The stator core of a three-phase servo motor is 80 mm long and stacked from these sheets; 480,000 are needed a year. Round it goes an aluminium housing bored to 102 H7, put on hot, which must still grip at 115 °C, when aluminium has outgrown steel by 0.11 mm on the diameter. A 5 mm pin reaches in from that bore to 48.5 mm from the axis and must stop the core turning under 22 N m. Inside turns a rotor 58.8 mm across with six poles, each covering 50 degrees, that puts about 0.85 T in the gap. The winding has 18 coil legs, evenly spaced, each of 50 wires of 0.9 mm that are fed in from the bore. The stack must come out straight although the strip is thicker on one edge.

Iron losses and the volume call for thin sheet from a progressive die: M400-50A, 0.5 mm thick.

The 60 mm bore leaves 0.6 mm round the rotor. Each of the 18 teeth gathers 10.5 mm of bore, so a 5.6 mm tooth carries 0.85 x 10.5 / 5.6 = 1.6 T. Its sides are parallel, so no part of it saturates first. Half a pole's flux returns through 7.6 mm of ring at about 1.5 T. Between the corners of a pin notch and the slots beside it the ring narrows to 6.4 mm, and there it carries 0.85 x 13.1 / 6.4 = 1.74 T. The steel then takes about 10 A a millimetre, some 40 A over a neck 4 mm long, against 400 A for the 0.6 mm gap, so the notches cost little flux. Slot mouths of 2.5 mm let the wires in, and the slot floors have 3.8 mm corner radii.

The outside is 102.18 mm, so 0.07 mm of the nominal grip is left when hot.

Six notches, 5.1 mm wide, lie behind teeth. One takes the pin; having six lets packets of sheets be turned by 60 degrees to even out the strip's thickness, with a clear keyway still running through. Six round grooves between them take the weld seams below the surface.

The model, in FreeCAD:

```python
"""Stator lamination."""

import math
import FreeCAD as App
import Part
from FreeCAD import Vector

REGISTER = 102
LAMINATION_T = 0.5
SHRINK_FIT = 0.18  # aluminium on steel loses 0.00116 a kelvin, so 0.07 is left with the frame at 115 C
STATOR_D, STATOR_BORE = REGISTER + SHRINK_FIT, 60
SLOTS, TOOTH_W, SLOT_MOUTH = 18, 5.6, 2.5
SLOT_ANGLE = 360 / SLOTS
SLOT_TIP, SLOT_TOP, SLOT_FLOOR, SLOT_R = 31, 32, 43.5, 3.8
WELD_GROOVES, WELD_GROOVE_R = 6, 2
NOTCH_W = 5.1
NOTCH_FLOOR = 48.3

ORIGIN, Z = Vector(0, 0, 0), Vector(0, 0, 1)


def tan(degrees):
    return math.tan(math.radians(degrees))


def slot_side(x, inset=0):
    """Half the slot's width at x from the axis, between parallel teeth."""
    return x * tan(SLOT_ANGLE / 2) - (TOOTH_W / 2 + inset) / math.cos(math.radians(SLOT_ANGLE / 2))


def slot_outline():
    """(x, y, corner radius) of the slot on the x axis."""
    half = [(STATOR_BORE / 2 - 2, SLOT_MOUTH / 2, 0), (SLOT_TIP, SLOT_MOUTH / 2, 0.3), (SLOT_TOP - 0.2, slot_side(SLOT_TOP - 0.2), 0.3), (SLOT_FLOOR, slot_side(SLOT_FLOOR), SLOT_R)]
    return [(x, -y, r) for x, y, r in half] + half[::-1]


def rounded_polygon(points):
    """A face through (x, y, corner radius)."""
    corners = [Vector(x, y, 0) for x, y, radius in points]
    arcs = []  # (start, middle, end) of each corner
    for i, corner in enumerate(corners):
        radius = points[i][2]
        if not radius:
            arcs.append((corner, None, corner))
            continue
        back = (corners[i - 1] - corner).normalize()
        ahead = (corners[(i + 1) % len(corners)] - corner).normalize()
        half_angle = back.getAngle(ahead) / 2
        setback = radius / math.tan(half_angle)
        to_middle = (back + ahead).normalize() * (radius / math.sin(half_angle) - radius)
        arcs.append((corner + back * setback, corner + to_middle, corner + ahead * setback))
    edges = []
    for i, (start, middle, end) in enumerate(arcs):
        edges.append(Part.LineSegment(arcs[i - 1][2], start).toShape())
        if middle is not None:
            edges.append(Part.Arc(start, middle, end).toShape())
    return Part.Face(Part.Wire(edges))


def notch_outline():
    """(x, y, corner radius) of the notch for the stator's pin."""
    half = [(NOTCH_W / 2, -NOTCH_FLOOR, 0.5), (NOTCH_W / 2, -REGISTER / 2 - 1, 0)]
    return half + [(-x, y, r) for x, y, r in half[::-1]]


def polar(shape, count, start_angle=0):
    """Copies of the shape spread evenly around the axis."""
    return [shape.rotated(ORIGIN, Z, start_angle + i * 360 / count) for i in range(count)]


slot = rounded_polygon(slot_outline()).extrude(Vector(0, 0, LAMINATION_T))
notch = rounded_polygon(notch_outline()).extrude(Vector(0, 0, LAMINATION_T))
weld_groove = Part.makeCylinder(WELD_GROOVE_R, LAMINATION_T, Vector(STATOR_D / 2, 0, 0))

# turned so that the cylinder's seam falls in a notch
lamination = Part.makeCylinder(STATOR_D / 2, LAMINATION_T).rotated(ORIGIN, Z, 90)
lamination = lamination.cut(Part.makeCylinder(STATOR_BORE / 2, LAMINATION_T))
lamination = lamination.cut(
    polar(slot, SLOTS)
    + polar(weld_groove, WELD_GROOVES, SLOT_ANGLE / 2)
    + polar(notch, WELD_GROOVES)
)

result = lamination
Part.show(result)
```
